A gas sensor stands on a short post on a robot's back, and the post folds down by hand through 90° and stays where it is put. Design the moving half, from hinge to sensor; 20 a year, outdoors and wet.

Heights count from the deck. The hinge axis is horizontal, 64 mm up. The fixed half is a disc 50 mm across whose flat face is the joint's middle plane. From it a stop lug, 17 to 23 mm from the axis, 5 mm high and 60° long, stands into your half; it starts 15° from straight down, on the side to which the post folds. Round the bolt the fixed half has a ring-shaped chamber, 17 to 31 mm across and 6.5 mm deep, which the cable enters from below. An M5 bolt with a stack of disc springs, 12 mm across, presses the halves together with 490 N.

The sensor has a 34 mm flange that rests at 172 mm, and a body 27 mm across and 8 mm long below it. A cap of 48 mm outside and 40 mm inside diameter fits over the top, down to 160 mm, held by one 2.9 mm tapping screw at 166 mm, 30° from the hinge axis, on the fixed half's side and away from the fold. The sensor's 3 mm cable must pass through the hinge without being pinched.

A cable way through a hinge, a curved groove and a hollow cup would take several milled pieces. Printed in PA12 powder they are one, without tooling.

The hinge end is a 50 mm disc, 13 mm thick. Its groove for the lug spans 150°: the lug's 60° plus 90° of folding, so its ends are the stops. A ring-shaped chamber round the bolt, 6.5 mm deep, lets the cable pass beside the bolt and flex as the post folds. A 5.5 mm hole takes it on to the cup. The springs sit in a 12.6 mm pocket.

The springs bear on the core inside the chamber, 17 mm across, and press it straight on to the fixed half's core. With friction of 0.2 at its mean radius of about 6 mm, 490 N holds 0.6 N m. A 0.2 kg post with its mass 100 mm out needs 0.2 N m.

A 21 mm neck widens to a 48 mm body, level with the cap. Above it a 39.7 mm spigot centres the cap and ends at 172 mm as the sensor's seat.

The part in OpenSCAD (millimetres):

```openscad
// Post stem.

$fn = 96;
eps = 0.01;

CLEAR_5 = 5.5;  // ISO 273 clearance hole
PILOT_29 = 2.3;
HINGE_Z = 64;
HINGE_D = 50;
HINGE_T = 13;
// the fixed half's lug stops both ends
POST_FOLD = 90;
HINGE_GRIP = 6.5;
LUG_R = [17, 23];
LUG_H = 5;
LUG_FROM = -165;
LUG_ANGLE = 60;
// the cable passes round the bolt
CHAMBER_R = [8.5, 15.5];
POST_WAY_D = 5.5;
POST_WAY_Y = 3.7;
POST_SPRING_D = 12;
NECK_D = 21;
POST_D = 48;
POST_CUP_Z = 110;
POST_CAP_Z = 160;
SENSOR_Z = POST_CAP_Z + 12;
POST_CAP_BORE = 40;

neck = NECK_D / 2;
body = POST_D / 2;
spigot = POST_CAP_BORE / 2 - 0.15;

// The cup's outside is an arc, upright at the cap and ending at the cup's foot.
CUP_FOOT_R = 15;
cup_h = POST_CAP_Z - POST_CUP_Z;
cup_in = body - CUP_FOOT_R;
cup_arc_r = (cup_h * cup_h + cup_in * cup_in) / (2 * cup_in);
cup_arc_angle = asin(cup_h / cup_arc_r);
cup_steps = 32;

// A cylinder on the hinge's axis, from y = start back to y = end.
module hinge_cylinder(diameter, start, end) {
    translate([0, start, HINGE_Z])
        rotate([90, 0, 0])
            cylinder(d = diameter, h = start - end);
}

// A ring, or this much of one, about the post's hinge, cut from y = 0 back to depth;
// angles run from +z toward +x.
module hinge_ring(inner_r, outer_r, depth, start = 0, angle = 360) {
    translate([0, 0, HINGE_Z])
        rotate([-90, 0, 0])
            rotate([0, 0, start - 90])
                rotate_extrude(angle = angle)
                    translate([inner_r, -depth])
                        square([outer_r - inner_r, depth + eps]);
}

// The rear disc of the folding joint, with its web up to the neck.
module hinge_half(round_r = 5) {
    r = HINGE_D / 2;
    translate([0, 0, HINGE_Z])
        rotate([-90, 0, 0])
            rotate_extrude()
                polygon(concat(
                    [[0, 0], [0, -HINGE_T]],
                    [for (i = [0 : 24])
                        let (a = -90 + 90 * i / 24)
                        [r - round_r + round_r * cos(a), -HINGE_T + round_r + round_r * sin(a)]],
                    [[r, 0]]
                ));
    rotate([90, 0, 0])
        linear_extrude(HINGE_T - 0.2)
            polygon([
                [21, HINGE_Z + 12], [neck - 1, HINGE_Z + 38],
                [-(neck - 1), HINGE_Z + 38], [-21, HINGE_Z + 12]
            ]);
}

module post_body() {
    rotate_extrude()
        polygon(concat(
            [
                [CUP_FOOT_R, POST_CUP_Z], [neck, POST_CUP_Z - 2],
                [neck, HINGE_Z + 18], [0, HINGE_Z + 18],
                [0, POST_CUP_Z + 6], [12, POST_CUP_Z + 6],
                [14, SENSOR_Z], [spigot, SENSOR_Z], [spigot, POST_CAP_Z]
            ],
            [for (i = [0 : cup_steps - 1])
                let (a = -cup_arc_angle * i / cup_steps)
                [body - cup_arc_r + cup_arc_r * cos(a), POST_CAP_Z + cup_arc_r * sin(a)]]
        ));
}

difference() {
    union() {
        difference() {
            post_body();
            hinge_cylinder(HINGE_D + 1, HINGE_D, 0);
        }
        hinge_half();
    }
    hinge_ring(LUG_R[0] - 0.4, LUG_R[1] + 0.4, LUG_H + 0.4, LUG_FROM, LUG_ANGLE + POST_FOLD);
    hinge_ring(CHAMBER_R[0], CHAMBER_R[1], HINGE_GRIP);
    hinge_cylinder(CLEAR_5, eps, -HINGE_T - eps);
    hinge_cylinder(POST_SPRING_D + 0.6, -HINGE_GRIP, -HINGE_T - eps);

    // cable way
    way_z = HINGE_Z + (CHAMBER_R[0] + CHAMBER_R[1]) / 2;
    translate([0, -POST_WAY_Y, way_z])
        cylinder(d = POST_WAY_D, h = POST_CAP_Z - way_z);

    // cap screw
    translate([0, 0, POST_CAP_Z + 6])
        rotate([0, 90, 60])
            translate([0, 0, 10])
                cylinder(d = PILOT_29, h = body - 10);
}
```
